An electric motor hangs from the side of a gear case, with a jaw coupling between the two shafts. A housing is needed that carries the motor, keeps the shafts in line and covers the coupling.

- Datum: the gear case's face. The motor's flange face lies 83 mm away.
- Gear case: a recess of 66 mm, 4 mm deep, and four M8 threads on an 88 mm circle.
- Motor: a spigot of 130 × 3.5 mm, a flange of 204 mm, and six M8 screws on a 186 mm circle, put in from the motor's side.
- Coupling: 55 mm across. It fills nearly the whole distance, starting 1 mm from the case.
- The motor with its brake weighs about 41 kg and hangs free. Starting torque is 28 N m.
- Rail shocks, dust and scale.
- 60 a year.

Alignment comes from two registers turned on one axis: a 66 mm spigot at the case and a 130 mm recess at the motor. Between them is a closed bell, sand-cast in grey iron, which keeps scale off the coupling.

The bore is 106 mm. That takes the heads of the four case screws on their 88 mm circle inside the bell, where they are tightened before the motor goes on. The base under them is 14 mm thick, and its 58 mm hole lets the coupling through with 1.5 mm to spare.

At the case end the outside is turned to 120 mm over 32 mm of length. The rest stays as cast, with draft toward the flange. The motor flange is 16 mm thick and tapped right through.

Six ribs, 8 mm thick, run from the flange into the body. Each stands in line with a motor screw and carries its pull into the bell. They stop 4 mm short of the threads.

The part in CadQuery (millimetres):

```python
"""Lantern."""

from math import hypot, radians, tan
import cadquery as cq

CLEAR = {3: 3.2, 4: 4.5, 5: 5.5, 6: 6.6, 8: 9, 10: 11, 16: 17.5, 20: 22}  # clearance holes for metric screws
STOCK = 3
DRAFT = 1.5
CAST_R, ROOT_R = 3, 2  # the castings' corners, and those at the roots of ribs and bosses

CASE_Y = 483
CASE_HALF = 82
MOTOR_Y = -318
MOTOR_FLANGE_D = 204
MOTOR_SPIGOT = (130, 3.5)
MOTOR_PCD = 186
LANTERN_L = CASE_Y - CASE_HALF + MOTOR_Y
LANTERN_D, LANTERN_BORE, LANTERN_BASE, LANTERN_FLANGE_T = 120, 106, 14, 16
LANTERN_TURNED, LANTERN_RIB, LANTERN_RIBS = 32, (8, 85), 6  # beyond that length the body stays as cast; the ribs' thickness and reach at the flange
LANTERN_SPIGOT, LANTERN_HOLE, LANTERN_PCD = (66, 3), 58, 88


def contour(start, steps, edge=1.0, bore=False):
    """Points (radius, z) along the steps (diameter, to z) of a shaft or a bore, each outer corner chamfered."""
    way, points = -1 if bore else 1, []
    for k, (d, end) in enumerate(steps):
        rises = [way * (d - steps[n][0]) / 2 if 0 <= n < len(steps) else 2 * edge for n in (k - 1, k + 1)]
        first, last = (min(edge, rise / 3 if rise < 2 * edge else edge) for rise in rises)
        points += [(d / 2 - way * first, start), (d / 2, start + first)] if first > 0 else [(d / 2, start)]
        points += [(d / 2, end - last), (d / 2 - way * last, end)] if last > 0 else [(d / 2, end)]
        start = end
    return points


LANTERN_BACK = LANTERN_L - LANTERN_FLANGE_T
LANTERN_CAST = [(LANTERN_D / 2 + STOCK + tan(radians(DRAFT)) * z, z) for z in (LANTERN_TURNED, LANTERN_BACK)]
LANTERN = [*contour(-LANTERN_SPIGOT[1], [(LANTERN_SPIGOT[0] - 0.05, 0), (LANTERN_D, LANTERN_TURNED)])[:-2], (LANTERN_D / 2, LANTERN_TURNED), *LANTERN_CAST,
           (MOTOR_FLANGE_D / 2, LANTERN_BACK), *contour(LANTERN_BACK, [(MOTOR_FLANGE_D, LANTERN_L)])[2:]]
LANTERN_INSIDE = contour(-LANTERN_SPIGOT[1], [(LANTERN_HOLE, LANTERN_BASE), (LANTERN_BORE, LANTERN_L - MOTOR_SPIGOT[1] - 1), (MOTOR_SPIGOT[0] + 0.05, LANTERN_L)], bore=True)


def lantern_rib():
    """It stands on the flange's back and runs out into the body."""
    sections = []
    for z, reach in ((LANTERN_BACK, LANTERN_RIB[1]), (LANTERN_TURNED + 2, LANTERN_D / 2 + 2)):
        half = LANTERN_RIB[0] / 2 - tan(radians(DRAFT)) * (LANTERN_BACK - z)
        sections.append(
            cq.Workplane("XY", origin=(0, 0, z))
            .moveTo(LANTERN_D / 2 - 2, -half)
            .lineTo(reach - 2, -half)
            .tangentArcPoint((2, 2))
            .lineTo(reach, half - 2)
            .tangentArcPoint((-2, 2))
            .lineTo(LANTERN_D / 2 - 2, half)
            .close()
            .val()
        )
    return cq.Workplane(obj=cq.Solid.makeLoft(sections))


def at_rib_root(edge):
    """Whether the edge is part of a rib's outline on the flange's back."""
    c = edge.Center()
    return abs(c.z - LANTERN_BACK) < 0.01 and LANTERN_CAST[1][0] + CAST_R + 1 < hypot(c.x, c.y) < LANTERN_RIB[1] + 1


lantern = (
    cq.Workplane("XZ")
    .polyline([*LANTERN, *reversed(LANTERN_INSIDE)])
    .close()
    .revolve(360, (0, 0), (0, 1))
    .edges("%CIRCLE")
    .filter(lambda e: abs(e.radius() - LANTERN_CAST[1][0]) < 0.01)
    .fillet(CAST_R)
)

rib = lantern_rib()
for k in range(LANTERN_RIBS):
    lantern = lantern.union(rib.rotate((0, 0, 0), (0, 0, 1), 30 + k * 360 / LANTERN_RIBS))

# the fillets run on along the tangent edges, down the body and round each rib's foot
lantern = lantern.edges().filter(at_rib_root).fillet(ROOT_R)

case_holes = cq.Workplane("XY").polarArray(LANTERN_PCD / 2, 45, 360, 4).circle(CLEAR[8] / 2).extrude(LANTERN_BASE)
motor_holes = (
    cq.Workplane("XY", origin=(0, 0, LANTERN_L))
    .polarArray(MOTOR_PCD / 2, 30, 360, 6)
    .circle(8 / 2)
    .extrude(-LANTERN_FLANGE_T)
)

result = lantern.cut(case_holes).cut(motor_holes)
```
